Two upright steel plates at the front of a tracked mower carry its cutting head, and this piece ties their tops together and holds the front feet of the protective cage. The plates' inner faces are 288 mm apart and their top edges are level with the feet's seats; each foot is held by an upright M10 bolt, 96 mm either side of the middle, in a sleeve of 15.9 mm outside diameter that is welded in. If the machine lands upside down, each bolt position takes 1.4 kN vertically. A lifting arm with a round end of 82 mm radius swings below, about a cross axis 62 mm ahead of the bolts and 110 mm below the plates' tops, and must not be touched. The machine works outdoors; 300 are needed a year.

The piece is a short beam between two welds, so I saw it from box section in S235, 288 mm long, and drill it in a jig. Nothing needs bending or milling.

The section is 40 × 40 × 3 mm. With 1.4 kN acting 48 mm from each plate, the bending moment is 67 N m. Through the bolt holes the section modulus is about 3,000 mm³, which gives 22 MPa. Strength would allow less, but 40 mm gives the feet a flat seat.

The swinging arm limits the depth. The beam's rounded lower front corner passes about 2 mm outside the arm's 82 mm radius. A section 50 mm deep would run into it.

Two 16 mm holes go right through, top and bottom, at 96 mm either side of the middle. They take the 15.9 mm sleeves, which keep the bolts from squeezing the hollow section.

The part in CadQuery (millimetres):

```python
"""Nose beam. The origin is its middle, 20 below the plates' tops; x runs across the machine, z up."""

import cadquery as cq

SIDES = (-1, 1)
NOSE_X = 144
NOSE_BEAM = (40, 40, 3)
FOOT_BOLT_X = 96
CRUSH_HOLE = 16


def box_section(width, height, wall, length):
    outer = cq.Workplane("XY").box(length, width, height).edges("|X").fillet(2 * wall)
    inner = (
        cq.Workplane("XY")
        .box(length, width - 2 * wall, height - 2 * wall)
        .edges("|X")
        .fillet(wall)
    )
    return outer.cut(inner)


tube = box_section(*NOSE_BEAM, 2 * NOSE_X)
crush_holes = (
    cq.Workplane("XY")
    .pushPoints([(side * FOOT_BOLT_X, 0) for side in SIDES])
    .circle(CRUSH_HOLE / 2)
    .extrude(NOSE_BEAM[1] / 2, both=True)
)

result = tube.cut(crush_holes)
```
